Under each arm of a drone sits a position lamp that should be seen from below and from both sides. Its light passes through this part. Datum: x along the arm, y across, z up from the arm's underside. The arm is 11 mm wide, with a notch 11.2 mm long through both side walls up to z = 2.2. A cover plate 8.4 mm wide and 1.1 mm thick runs between the side walls, flush with the underside, and leaves the notch in the walls open below; it has a 9.2 × 5.2 mm window centred here. A lamp board of 11 × 4.4 mm lies at z = 2.2, with parts less than 1 mm tall pointing down inside a 7 × 3 mm area. Outdoor use, 0 to 40 °C, knocks from grass and gravel. 80,000 a year.

Light has to leave in three directions from one downward-facing lamp, so a single block spans the arm's full width. I mould it in milky polycarbonate, which spreads the light and survives knocks.

The block is 11 × 11 × 2.2 mm. Its two outer strips keep the full height and fill the notches in the arm's walls, so they glow sideways. Between them the underside is cut back by 1.1 mm over 8.6 mm, and the cover plate passes there. A 9 × 5 mm island stays at full depth and fills the cover's window flush, with 0.1 mm free all round. The cover therefore traps the lens, and it needs no fastener of its own.

On top, a 7 × 3 mm pocket 1 mm deep takes the lamp's parts, and the board lies flat on the rim, where it can be glued. That leaves 1.2 mm in front of the lamp and 1.1 mm over the cover, even enough to mould without sinks. All pockets open up or down, so a plain two-part tool will do.

CAD program (CadQuery, mm):

```python
"""Lamp lens."""

import cadquery as cq

WALL = 1.2
THIN = 1.0
ARM_W = 11
COVER_T = 1.1
LAMP_L = 11
LAMP_H = 2.2

# the arm cover passes under it
cover = (
    cq.Workplane("XY")
    .rect(LAMP_L, ARM_W - 2 * WALL)
    .extrude(COVER_T)
    .cut(
        cq.Workplane("XY")
        .rect(LAMP_L - 2, 5)
        .extrude(COVER_T)
        .edges("|Z")
        .fillet(0.9)
    )
)

# room for the lamp
room = (
    cq.Workplane("XY", origin=(0, 0, LAMP_H))
    .rect(LAMP_L - 4, 3)
    .extrude(-THIN)
    .edges("|Z")
    .fillet(0.5)
)

lens = (
    cq.Workplane("XY")
    .rect(LAMP_L, ARM_W)
    .extrude(LAMP_H)
    .cut(cover)
    .cut(room)
)

result = lens
```
